Each arm bracket on our quadcopter is a pair of plates 30.2 mm apart, held by four loose 6 mm spacers with bolts through them. I want one insert that keeps the spacers in line during assembly and closes the bracket's outer side. The same piece goes into both brackets, 200 a year.

Datum: centre of the bolt square, on the lower plate. Spacers stand at x ±13, y ±13. The lower plate has 3.4 mm holes at x ±19, y -16, free for locating. The side at negative y must be closed; in the tighter bracket, 6 mm stop posts stand at x ±26.4, y -22.5.

Leads for both arms come through the middle of one plate, the lower or the upper depending on the bracket. Their rubber gland has a flange 27 x 18 mm, with corners of 7 mm radius, and 1 mm thick inside the gap. The leads leave toward positive and negative x. The insert must carry none of the bolts' clamping force.

Thin walls in several directions, four sockets and pegs in one piece, with hardly any load: that is a job for sintered PA12.

I make it 29.8 mm high, 0.4 mm less than the gap, so that the bolts clamp the metal spacers and not the nylon. Sintering holds about ±0.3 mm, so a tall piece reaches 30.1 mm and still has 0.1 mm free. With only 0.2 mm taken off the gap, a tall piece would reach 30.3 mm and be clamped. Four tubes, 9 mm outside and 6.2 mm inside, hold the spacers, which can be bonded in. By the same ±0.3 mm a bore may come out at 5.9 mm, too tight for a 6 mm spacer, so all four must be drilled out to 6.2 mm after sintering. Webs of 1.5 mm join the tubes front and back and down the middle. The sides between the tubes stay open for the leads, and the middle web keeps the two arms' leads apart.

The closing wall runs straight at y -25 and then slants back at both ends. A square corner would touch the stop posts; the slant leaves about 3.5 mm. Two 3 mm pegs drop 2.5 mm into the lower plate.

The middle web is cut back 2 mm at top and bottom, so the gland's flange fits in either bracket.

The model, in FreeCAD:

```python
"""Bracket core. It closes the middle of a bracket, and keeps the four spacers in line until their bolts are in."""

import FreeCAD as App
import Part
from FreeCAD import Vector

WALL = 1.5
PLATE_WINDOW = (25, 16, 6)
SPACER_D = 6
SPACER_PITCH = 26
PLATE = 3
PLATE_GAP = 30.2
CORE_WALL, CORE_TUBE, CORE_PEG, CORE_PEG_D = [(12, -25), (24, -15)], 9, (19, -16), 3


def both(points):
    """The points and their mirror images across x = 0."""
    return [(side * x, *rest) for x, *rest in points for side in (1, -1)]


def square(pitch, y=0):
    return both([(pitch / 2, y - pitch / 2), (pitch / 2, y + pitch / 2)])


# 0.4 below the gap: sintering may add 0.3, and the bolts must clamp only the spacers
height, half, wall = PLATE_GAP - 0.4, SPACER_PITCH / 2, [*CORE_WALL[::-1], *((-x, y) for x, y in CORE_WALL)]

outline = Part.makePolygon([Vector(x, y, 0) for x, y in wall]).makeOffset2D(WALL / 2)
core = Part.Face(outline).extrude(Vector(0, 0, height))

parts = [Part.makeBox(SPACER_PITCH, WALL, height, Vector(-half, y - WALL / 2, 0)) for y in (half, -half)]
parts.append(Part.makeBox(WALL, SPACER_PITCH, height, Vector(-WALL / 2, -half, 0)))
parts += [Part.makeCylinder(CORE_PEG_D, height, Vector(x, y, 0)) for x, y in both([CORE_PEG])]
parts += [Part.makeCylinder(CORE_TUBE / 2, height, Vector(x, y, 0)) for x, y in square(SPACER_PITCH)]
core = core.fuse(parts).removeSplitter()

cuts = [Part.makeCylinder(SPACER_D / 2 + 0.1, height + 2, Vector(x, y, -1)) for x, y in square(SPACER_PITCH)]
flange = PLATE_WINDOW[1] + 4
for z in (0, height):
    cuts.append(Part.makeBox(2 * WALL, flange, 4, Vector(-WALL, -flange / 2, z - 2)))  # room for the lead gland's flange
core = core.cut(cuts)

peg = Part.makeCylinder(CORE_PEG_D / 2, PLATE)
peg = peg.makeChamfer(0.4, [e for e in peg.Edges if isinstance(e.Curve, Part.Circle)])
core = core.fuse([peg.translated(Vector(x, y, 0.5 - PLATE)) for x, y in both([CORE_PEG])])

result = core.removeSplitter()
Part.show(result)
```
